Last housing of a robot arm: it tilts on one reducer and holds the motor and reducer that turn the tool. Datum is where the tilt axis and the tool axis cross.

- Tilt side: the reducer's output has a 100 mm pilot, six M8 on 62 mm and a 6 mm dowel at radius 31. The output ends 63 mm from the datum, and the arm's cheek starts at 68 mm. The M8 screws, with a 78 mm ring under their heads, go in from inside the housing.
- Tool side: a reducer with a 107 mm flange, 86 mm pilot and eight M5 on 96 mm, its flange seat 117 mm ahead. The motor behind it is 60 mm square and ends 54 mm behind the datum. The tool's flange, 125 mm across, starts 142 mm ahead.
- The arm's tip lies 144 mm behind the tilt axis, and the housing swings ±120°.
- Zero: the cheek, straight ahead of the tilt axis, and the tool's flange, on the side away from the cheek, each have a radial slot 6 mm wide and 2 mm deep. A gauge key must fit across each joint at its zero.

Peak torque is 333 N·m; the tool load is 30 kg. Dust must stay out. We build 18 a year.

The motor lies right across the tilt axis, so the housing has to wrap round it and still swing past the arm's tip. A barrel shape about the tilt axis, 190 mm at its widest, does both: its 95 mm radius leaves 49 mm to the tip. The nose comes nearer: at 120° its corner lies 140 × 0.5 + 63 × 0.87 = 125 mm back, 19 mm short of the tip. Inside, a 10 mm wall leaves 85 mm for a motor that reaches 54 mm back.

It is A356, sand-cast with one core, then milled, drilled and tapped in three set-ups, one for each face.

The tilt face stands 66 mm out, 2 mm from the cheek. Behind it the floor is 15 mm thick, faced to 13 mm for the ring. Opposite, an 84 mm opening lets the 78 mm ring and the screws in; a cap on four M5 closes it.

The nose is 126 mm in diameter and ends 140 mm ahead. The reducer's flange sinks 23 mm into it, which shields the joint from dust. The dowel's slot is radial, because the pilot already centres the body.

CAD program (FreeCAD, mm):

```python
"""Wrist body."""

import math

import FreeCAD as App
import Part
from FreeCAD import Vector


def ring(d, count, start=0.0):
    return [(d / 2 * math.cos(a), d / 2 * math.sin(a)) for a in (math.radians(start + 360 * k / count) for k in range(count))]


PITCH = {3: 0.5, 4: 0.7, 5: 0.8, 6: 1, 8: 1.25, 10: 1.5, 12: 1.75, 16: 2, 18: 1, 20: 2.5, 24: 3}  # M18 x 1 is a fine thread
CLEAR = {3: 3.4, 4: 4.5, 5: 5.5, 6: 6.6, 8: 9, 10: 11, 12: 13.5, 16: 17.5, 20: 22, 24: 26}
DOWEL_PLAY, DOWEL_FLOAT = 0.04, 1  # a dowel's slot is so much wider than it, and leaves so much room at each end
SMALL_RING, SPOT = (46, 78, 3), 2  # it spreads the output screws' load over the aluminium, which is faced so deep under it
WAVE_32 = {"out": 100, "out_circle": 62, "out_count": 6, "out_screw": 8}
WAVE_25 = {"flange": 107, "spigot": 86, "circle": 96, "count": 8, "screw": 5, "front": 28}
ZERO_SLOT = (6, 2)  # in both faces of each seam: a gauge key slides into the pair only at the joint's zero
RECESS = 3
SEAM = 2
WALL = 10
SMALL_FLOOR = 15
CHEEK_IN = 68
BALL, BALL_BACK, NOSE, NOSE_LONG, BALL_MOUTH = 190, -70, 126, 140, 84
WRIST_CAP_CIRCLE = 102
X, Y, Z = Vector(1, 0, 0), Vector(0, 1, 0), Vector(0, 0, 1)


def on(origin, z, x):
    """A place: its origin, and the ways that its z and x point."""
    return App.Placement(origin, App.Rotation(x, z.cross(x), z, "ZXY"))


def shifted(face, high):
    """The same place, moved along its own z."""
    return face * App.Placement(Vector(0, 0, high), App.Rotation())


def holes(spots, d, depth, face):
    """Plain holes that go down from a face."""
    return [Part.makeCylinder(d / 2, depth, Vector(x, y, -depth)).transformed(face.toMatrix()) for x, y in spots]


def tapped(spots, d, depth, face):
    """Blind tapped holes, drilled three pitches deeper than the thread."""
    return holes(spots, d, depth, face) + holes(spots, round(d - PITCH[d], 1), depth + 3 * PITCH[d], face)


def boss(face, d, high):
    return Part.makeCylinder(d / 2, abs(high), Vector(0, 0, min(high, 0))).transformed(face.toMatrix())


def lead_in(face, d):
    """The chamfer at the mouth of a bore."""
    return Part.makeCone(d / 2, d / 2 + 0.5, 0.5, Vector(0, 0, -0.5)).transformed(face.toMatrix())


STOCK = 4


def sunk(gear):
    """How far a gearhead's seat lies below the rim of its housing."""
    return gear["front"] - RECESS - SEAM


def case_screws(gear):
    return ring(gear["circle"], gear["count"], 180 / gear["count"])


def output_screws(gear):
    return ring(gear["out_circle"], gear["out_count"], 180 / gear["out_count"])


def output_dowel(gear):
    """The dowel that clocks the next link: its distance from the middle, diameter and length, and how deep it sits in the output."""
    return gear["out_circle"] / 2, 6, 16, 10


def output_slot(gear):
    """That dowel's slot in the next link: its place, the dowel's diameter, and its depth under the link's face."""
    spot, d, long, deep = output_dowel(gear)
    return spot, d, RECESS + long - deep + 1


def dowel_slot(face, spot, d, depth):
    """It points at the middle of its face: the pilot locates the piece, and the dowel only clocks it."""
    r = (d + DOWEL_PLAY) / 2
    x0, x1 = spot - DOWEL_FLOAT, spot + DOWEL_FLOAT
    outline = Part.Wire([
        Part.LineSegment(Vector(x0, -r, 0), Vector(x1, -r, 0)).toShape(),
        Part.Arc(Vector(x1, -r, 0), Vector(x1 + r, 0, 0), Vector(x1, r, 0)).toShape(),
        Part.LineSegment(Vector(x1, r, 0), Vector(x0, r, 0)).toShape(),
        Part.Arc(Vector(x0, r, 0), Vector(x0 - r, 0, 0), Vector(x0, -r, 0)).toShape(),
    ])
    return Part.Face(outline).extrude(Vector(0, 0, -depth)).transformed(face.toMatrix())


def zero_slot(face, across):
    wide, deep = ZERO_SLOT
    return Part.makeBox(across / 2, wide, deep, Vector(-across / 2, -wide / 2, -deep)).transformed(face.toMatrix())


def gear_seat(rim, gear, face, deep):
    """The faced rim, the counterbore for a gearhead's flange, its pilot bore and its tapped holes."""
    seat = shifted(rim, -sunk(gear))
    tools = [boss(rim, face, 3 * STOCK)]
    tools += holes([(0, 0)], gear["flange"] + 4, sunk(gear), rim)
    tools.append(zero_slot(rim, face))
    tools += holes([(0, 0)], gear["spigot"], deep, seat)
    tools.append(lead_in(seat, gear["spigot"]))
    tools += tapped(case_screws(gear), gear["screw"], 2 * gear["screw"] + 3, seat)
    return tools


def output_seat(face, gear, across, floor):
    """The faced hub, the recess that a gearhead's output centres in, its dowel's slot, the holes for its screws, and the seat of their ring."""
    tools = [boss(face, across, 3 * STOCK)]
    tools += holes([(0, 0)], gear["out"], RECESS, face)
    tools.append(lead_in(face, gear["out"]))
    tools += holes(output_screws(gear), CLEAR[gear["out_screw"]], RECESS + floor, face)
    tools.append(dowel_slot(face, *output_slot(gear)))
    tools.append(boss(shifted(face, SPOT - RECESS - floor), SMALL_RING[1] + 2, -SPOT - 1))
    tools.append(zero_slot(face, across))
    return tools


def cap_seat(face, circle, across):
    return [boss(face, across, 3 * STOCK)] + tapped(ring(circle, 4, 45), 5, 11, face)


WRIST_FACE = on(Vector(CHEEK_IN - SEAM, 0, 0), X, Y)
WRIST_BACK = on(Vector(BALL_BACK, 0, 0), -X, Y)
FLANGE_RIM = on(Vector(0, -NOSE_LONG, 0), -Y, X)


def ball(d, ends, flats):
    """A barrel-shaped body about x, between two flats."""
    start = Vector(ends[0], flats[0] / 2, 0)
    end = Vector(ends[1], flats[1] / 2, 0)
    arc = Part.Arc(start, Vector(sum(ends) / 2, d / 2, 0), end).toShape()
    sides = Part.makePolygon([end, Vector(ends[1], 0, 0), Vector(ends[0], 0, 0), start])
    return Part.Face(Part.Wire([arc] + sides.Edges)).revolve(Vector(0, 0, 0), X, 360)


def wrist_skin():
    body = ball(BALL, (BALL_BACK - STOCK, CHEEK_IN - SEAM + STOCK), (124, 150))
    return body.fuse(boss(shifted(FLANGE_RIM, STOCK), NOSE, -NOSE_LONG)).removeSplitter()


def wrist_room():
    room = ball(BALL - 2 * WALL, (BALL_BACK + 18, CHEEK_IN - SEAM - RECESS - SMALL_FLOOR), (132, 148))
    return room.multiFuse([
        boss(shifted(WRIST_BACK, STOCK + 1), BALL_MOUTH, -40),
        boss(shifted(FLANGE_RIM, STOCK + 1), WAVE_25["spigot"] - 2 * STOCK, -60),
        boss(shifted(FLANGE_RIM, -sunk(WAVE_25) - 20), WAVE_25["spigot"] + 6, -60),
    ]).removeSplitter()


part = wrist_skin().cut(wrist_room())
tools = output_seat(WRIST_FACE, WAVE_32, BALL, SMALL_FLOOR)
tools += cap_seat(WRIST_BACK, WRIST_CAP_CIRCLE, BALL)
tools += gear_seat(FLANGE_RIM, WAVE_25, NOSE + 8, 21)
for tool in tools:
    part = part.cut(tool)

result = part.removeSplitter()
Part.show(result)
```
